- Top face of a lift's support pad. It grips the vehicle's sill or frame and keeps steel off its paint.
- Lies on a flat steel disc, 125 mm across and 12 mm thick, with an M8 thread 20 mm deep at its centre.
- Load: 16.7 kN, often on a narrow or dirty face.
- No metal may touch the vehicle.
- Every millimetre of height counts, since the pad must go under low vehicles.
- Meets oil, grease, water and road salt.
- Wears out, and must be changed with a hand tool.
- 2,000 a year.

Oil rules out natural rubber, so the pad is NBR. At 2,000 a year a simple compression mould pays, and the shape has no undercut.

The pad covers the whole 125 mm disc and is 14 mm thick. Two ring grooves and twelve radial ones, 4 mm wide and 3 mm deep, give edges that grip. The radial ones run out at the rim, so water and oil can escape. About 8,100 mm² of top face remains, which puts 16.7 kN at 2.1 MPa.

One M8 button-head screw holds it. The 9.7 mm hole grips a 10 mm steel sleeve, 3 mm high, so the screw tightens on steel and squeezes the 4 mm of rubber under its head by only 1 mm. The counterbore, 18 mm wide and 10 mm deep, keeps the head 6.6 mm below the face while the pad is new and unloaded.

It needs that depth. On a face 30 mm wide across the pad's middle, 16.7 kN makes about 4.5 MPa, and NBR of 70 Shore A sinks by some 4 mm. A 6 mm deep counterbore with a 7 mm sleeve would put the head only 2.6 mm down, so the vehicle would come down on steel, and wear would bare the head before the 3 mm grooves are gone. At 6.6 mm, a new pad has 2.6 mm to spare under that load. Wear uses this up, so the lift's manual must call for a new pad once the grooves are down to 1 mm. The head then lies 4.6 mm below the face, still more than the rubber sinks.

The model, in FreeCAD, which doesn't include the sleeve:

```python
"""Rubber pad."""

import FreeCAD as App
import Part
from FreeCAD import Vector

SCREW_SEAT = 4  # rubber under the screw's head, which must stay clear of the vehicle
SLEEVE_HOLE = 9.7
PAD_D = 125
PAD_T = 14
GROOVE_DEPTH = 3

pad = Part.makeCylinder(PAD_D / 2, PAD_T)
pad = pad.makeFillet(2, [e for e in pad.Edges if e.BoundBox.ZMin > PAD_T / 2])

groove_floor = Vector(0, 0, PAD_T - GROOVE_DEPTH)
for radius in (48, 28):
    outer = Part.makeCylinder(radius, GROOVE_DEPTH, groove_floor)
    inner = Part.makeCylinder(radius - 4, GROOVE_DEPTH, groove_floor)
    pad = pad.cut(outer.cut(inner))

slot = Part.makeBox(40, 4, GROOVE_DEPTH, Vector(46 - 40 / 2, -4 / 2, PAD_T - GROOVE_DEPTH))
for i in range(12):
    pad = pad.cut(slot.rotated(Vector(0, 0, 0), Vector(0, 0, 1), i * 360 / 12))

pad = pad.cut(Part.makeCylinder(SLEEVE_HOLE / 2, PAD_T))
pad = pad.cut(Part.makeCylinder(18 / 2, PAD_T - SCREW_SEAT, Vector(0, 0, SCREW_SEAT)))

result = pad.removeSplitter()
Part.show(result)
```
